Inside a therapy handpiece, a peg that patients lift by 5 mm hangs on a 3 mm steel rod. Something at the rod's lower end has to seat the return spring, move a slide sensor and end the lift.

Take the rod's lower end as z = 0, on its axis.

- Spring: 4.2 mm outside, 3.7 inside, round the rod, pressing down with about 1 N.
- Above: the end of a turning spindle at z = 8.5, 8 mm outside with a 4.5 mm bore. The lift must end on it after 5 mm. The spindle has 0.1 mm of end play. Round it, from 10 to 20 mm across, the housing of its rotary sensor ends at the same height.
- Below: other pieces up to z = −0.5.
- Sensor slider: face at x = −20, centred at z = 1.75, with a 1.8 mm hole, 0.2 N to move. The way to it is a slot 5.2 mm wide.

A patient may pull the peg with 40 N. 120 a year.

Three jobs in a few millimetres of height, at 120 a year: one small PA12 print does them all.

The thickness follows from the lift. The spindle's end is at 8.5 mm, and 5 mm of travel puts the top at 3.5 mm. The foot fills that from z = 0, and keeps 0.5 mm from the pieces below.

Round the rod it is a disc of 8 mm. Its top seats the spring, and its outer rim meets the spindle's end, while the spring slips into the spindle's bore. The 3.3 mm hole leaves room for adhesive on the rod. A 40 N pull shears that over π × 3 × 3.5 = 33 mm², about 1.2 MPa.

An arm 4 mm wide runs through the slot with 0.6 mm each side, and stops 0.1 mm short of the slider. A pin of 1.7 mm, 3 mm long, enters the slider's hole, so it drives the sensor up and down with little play.

Outside the disc, the arm's top lies 0.8 mm lower, at z = 2.7. Level with the disc's, it would meet the rotary sensor's housing just as the disc meets the spindle. The spindle then gives by up to 0.1 mm, and the housing would take part of the 40 N. With the lower arm, 0.7 mm is still free there when the spindle has given. The pin reaches only to 2.6, so the arm's end backs all of it.

CAD program (CadQuery, mm):

```python
"""Peg foot. Seats the peg's spring, and drives its sensor by a pin. The rod's lower end is at z = 17.5 here."""

import cadquery as cq

PLAY = 0.3
PILOT = {1.7: 1.4, 2.2: 1.8, 2.9: 2.3}  # holes for thread-forming screws
STUB_D = 8
SLIDER = 4
SLIDER_H = 3
DECK_TAB = -23
PEG_ROD = (3, 45)
PEG_FOOT_Z = 17.5
PEG_FOOT_T = 3.5
ARM_DROP = 0.8  # the arm's top below the disc's, so that only the disc ends the lift

tip = DECK_TAB + SLIDER_H + 0.1

arm = cq.Workplane("XY", origin=(tip, 0, PEG_FOOT_Z)).box(
    -tip, SLIDER, PEG_FOOT_T - ARM_DROP, centered=(False, True, False)
)
pin = (
    cq.Workplane("YZ", origin=(tip, 0, PEG_FOOT_Z + PEG_FOOT_T / 2))
    .circle((PILOT[2.2] - 0.1) / 2)
    .extrude(-3)
)
foot = (
    cq.Workplane("XY", origin=(0, 0, PEG_FOOT_Z))
    .circle(STUB_D / 2)
    .extrude(PEG_FOOT_T)
    .union(arm)
    .union(pin)
    .faces(">Z")
    .workplane(origin=(0, 0, 0))
    .hole(PEG_ROD[0] + PLAY)
)

result = foot
```
